Two pivots on a robot arm end in an overhung shaft, with a rod's eye swinging on a bearing. This part keeps the bearing's inner ring on the shaft. Depths are from the ring's outer face.

- Ring bore 25 mm; its face runs out to about 32 mm.
- The shaft stops 0.5 mm short of the ring's face. An M10 thread lies on its axis, at the shaft's end on one pivot and deep inside, behind an 11 mm hole, on the other. A 3 mm pin, 8.8 mm off centre, stands 4 mm past the ring's face.
- The eye's side lies 7.3 mm out on one pivot and 9.7 mm on the other.
- A circlip in the eye leaves a 41 mm opening at its lugs.
- The eye swings to and fro all day, and nothing may work loose.
- Same part for both pivots; 80 a year.

The ring lies deep in the eye, behind a circlip, so a flat washer wider than the 41 mm opening would not reach it. A plain 32 mm disc would, but it would leave the bearing bare to knocks and grit. The cap is stepped, and its wider head partly shields the bearing. A 32 mm nose passes through the 41 mm opening and presses on the ring alone. It is 11 mm long, which holds the 44 mm head 1.3 mm off the eye's side on the deeper pivot and 3.7 mm on the other.

A countersunk M10 screw pulls it home and sits flush in the head. The swinging eye drags on the ring and could turn the cap, and the screw with it. A 3.2 mm hole, 5 mm deep, drops over the shaft's pin and stops that.

All the faces are round and concentric, so it is turned from C45 bar, and the pin hole is drilled afterwards. Paint keeps off rust.

CAD program (CadQuery, mm):

```python
"""Eye cap."""

import cadquery as cq

CLEAR = {3: 3.4, 4: 4.5, 5: 5.5, 6: 6.6, 8: 9, 10: 11, 12: 13.5, 14: 15.5, 16: 17.5, 20: 22}
PIN_HEAD = (32, 5)
WASHER = (44, 8)
CAP_PIN = (3, 10)
CAP_PIN_IN = 6
EYE_CAP_PIN = (0, 8.8)

EYE_CAP = (WASHER[0], 16)
# (diameter, z)
EYE_CAP_PROFILE = [
    (CLEAR[10], 0),
    (PIN_HEAD[0], 0),
    (PIN_HEAD[0], 11),
    (EYE_CAP[0], 11),
    EYE_CAP,
    (22.4, EYE_CAP[1]),
    (CLEAR[10], EYE_CAP[1] - 5.7),
]

cap = (
    cq.Workplane("XZ")
    .polyline([(d / 2, z) for d, z in EYE_CAP_PROFILE])
    .close()
    .revolve(360, (0, 0), (0, 1))
    .faces(">Z")
    .edges(cq.selectors.RadiusNthSelector(-1))
    .chamfer(1)
)

pin_hole = (
    cq.Workplane("XY")
    .center(*EYE_CAP_PIN)
    .circle((CAP_PIN[0] + 0.2) / 2)
    .extrude(CAP_PIN[1] - CAP_PIN_IN + 1)
)

result = cap.cut(pin_hole)
```
